Four small solenoid valves and four liquid sensors hang behind an instrument's panel on this bracket.

Datum: the screw hole of the valves' carrying bar, at the left side of the bar's slot.

- The bar, 17 mm front to back, drops on from above. Its 2.1 mm slot runs that way and ends 4.5 mm above the M3 screw, which passes through it sideways.
- The valves leave a gap from 13 mm left to 4 right.
- Panel: rear face 38.5 mm forward, with M4 studs 9 left, at 18 and 73 down.
- Sensors: they hold tubes that hang straight down 12 right, 14.5 forward and back. Their bases lie 10 mm left of the tubes. Centres are 25 and 63 down, with M2 screws 15 apart, front to back.
- Each sensor's lead leaves at its back, with a plug of 8.3 x 4.9 mm.
- Hands push tubes on to the valves from below with up to 30 N, as far as 26 left.
- A 4 mm tube from a valve on the right crosses to the left 15 down, straight below the datum.
- Leaks are possible. 100 a year.

The bar's slot asks for a 2 mm sheet standing front to back, and the same sheet puts the sensors' bases exactly 10 mm from their tubes. So one plate does both jobs: the valves above, the sensors on its right face below. Stainless takes a leak without paint, and laser and one bend suit the number.

At the top a tongue, 41 mm wide, enters the slot and stands in the gap between the valves. A push of 30 N, 27 mm from the sheet's middle, bends it: even if only the 17 mm under the bar took it all, less the 8 mm window there, that gives about 135 MPa. 304 yields at about 205 MPa, so the tongue holds.

The front edge folds left into a flange with two 4.5 mm holes for the studs, 55 mm apart.

Behind each sensor a 10 x 6 mm opening passes the plug, and the M2 holes are tapped in the sheet. There are also three more windows, the topmost for the tube that crosses, and a 4 mm hole.

CAD program (FreeCAD, mm):

```python
"""Valve bracket.

x runs to the right, y to the rear and z up. The origin is 5 mm below the brief's datum. Riser B is the tube that crosses through the topmost window.
"""

import FreeCAD as App
import Part
from FreeCAD import Vector

PLATE = 2
CLEAR = {1.6: 1.8, 2: 2.4, 2.5: 2.9, 3: 3.4, 4: 4.5}
PLUG_WAY = (10, 6, 1)  # an opening under a sensor, and its corners' radius: the sensor's 3-pin JST XH plug goes through
CORNER_R = 2
PANEL_Y = 40
SMALL_VALVE = (16, 12, 14, 42, 10, 9)
BANK_AT = (260, 80.5, 203)
BAR_W = 17
BAR_SCREW_Z = 5
BAR_SLOT_TOP = 9.5
BRACKET_Y, BRACKET_Z, BRACKET_FLANGE_X, BRACKET_STUDS = 25.5, (-82, -3), -17, (-9, (-68, -13))
BRACKET_WINDOWS = [(-1.5, 18.5, -38, -28), (-22, 18.5, -79, -73), (-3.5, 4.5, -13.5, -6.5)]
BRACKET_HOLE, LIQUID_Z, LIQUID_SCREWS = (8.5, -43, 4), (-20, -58), 15
X, Y, Z = Vector(1, 0, 0), Vector(0, 1, 0), Vector(0, 0, 1)


def front(y):
    """The sketch plane (x, z) at y, facing the front."""
    return App.Placement(Vector(0, y, 0), App.Rotation(X, 90))


def side(x):
    """The sketch plane (y, z) at x, facing right."""
    return App.Placement(Vector(x, 0, 0), App.Rotation(Y, Z, X))


def either(middle, pitch):
    return middle - pitch / 2, middle + pitch / 2


def uprights(shape):
    return [e for e in shape.Edges if e.BoundBox.ZLength > PLATE / 2]


def Span(u0, u1, v0, v1, radius=0):
    """A rectangle between two pairs of limits, as thick as the plate."""
    box = Part.makeBox(u1 - u0, v1 - v0, PLATE, Vector(u0, v0, 0))
    return box.makeFillet(radius, uprights(box)) if radius else box


def Fold(start, along, a, b, t):
    """A square bend about a line from start; a and b point from that line to the two flats that it joins."""
    corners = [start + a * t, start + a * (2 * t), start + a * (2 * t) + along, start + a * t + along]
    strip = Part.Face(Part.makePolygon(corners + corners[:1]))
    return strip.revolve(start, a.cross(b), 90)


BANK_ROWS = either(0, BAR_W + SMALL_VALVE[1])
LIQUID_SENSORS = [(y, z) for z in LIQUID_Z for y in BANK_ROWS]

t, b = PLATE, 2 * PLATE
panel = PANEL_Y + PLATE - BANK_AT[1]

web = Span(panel + b, BRACKET_Y, *BRACKET_Z)
web = web.makeFillet(CORNER_R, [e for e in uprights(web) if e.CenterOfMass.x > 0])
web = web.fuse(Span(*either(0, BAR_W + 2 * SMALL_VALVE[1]), BRACKET_Z[1], BAR_SLOT_TOP))  # tongue for the valve bar, as wide as the bank
openings = [Part.makeCylinder(CLEAR[3] / 2, t, Vector(0, BAR_SCREW_Z, 0))]
for window in BRACKET_WINDOWS:
    openings.append(Span(*window, radius=t / 2))
openings.append(Part.makeCylinder(BRACKET_HOLE[2] / 2, t, Vector(BRACKET_HOLE[0], BRACKET_HOLE[1], 0)))
for y, z in LIQUID_SENSORS:
    openings.append(Span(*either(y, PLUG_WAY[1]), *either(z, PLUG_WAY[0]), radius=PLUG_WAY[2]))
    for screw_y in either(y, LIQUID_SCREWS):
        openings.append(Part.makeCylinder(2 / 2, t, Vector(screw_y, z, 0)))
web = web.cut(openings)
web = web.transformed(side(0).toMatrix())

fold = Fold(Vector(-t, panel + b, BRACKET_Z[0]), Z * (BRACKET_Z[1] - BRACKET_Z[0]), X, -Y, t)

flange = Span(BRACKET_FLANGE_X, -t, *BRACKET_Z)
flange = flange.makeFillet(CORNER_R, [e for e in uprights(flange) if e.CenterOfMass.x < BRACKET_STUDS[0]])
flange = flange.cut([Part.makeCylinder(CLEAR[4] / 2, t, Vector(BRACKET_STUDS[0], z, 0)) for z in BRACKET_STUDS[1]])
flange = flange.transformed(front(panel + t).toMatrix())

result = web.fuse([fold, flange]).removeSplitter()
Part.show(result)
```
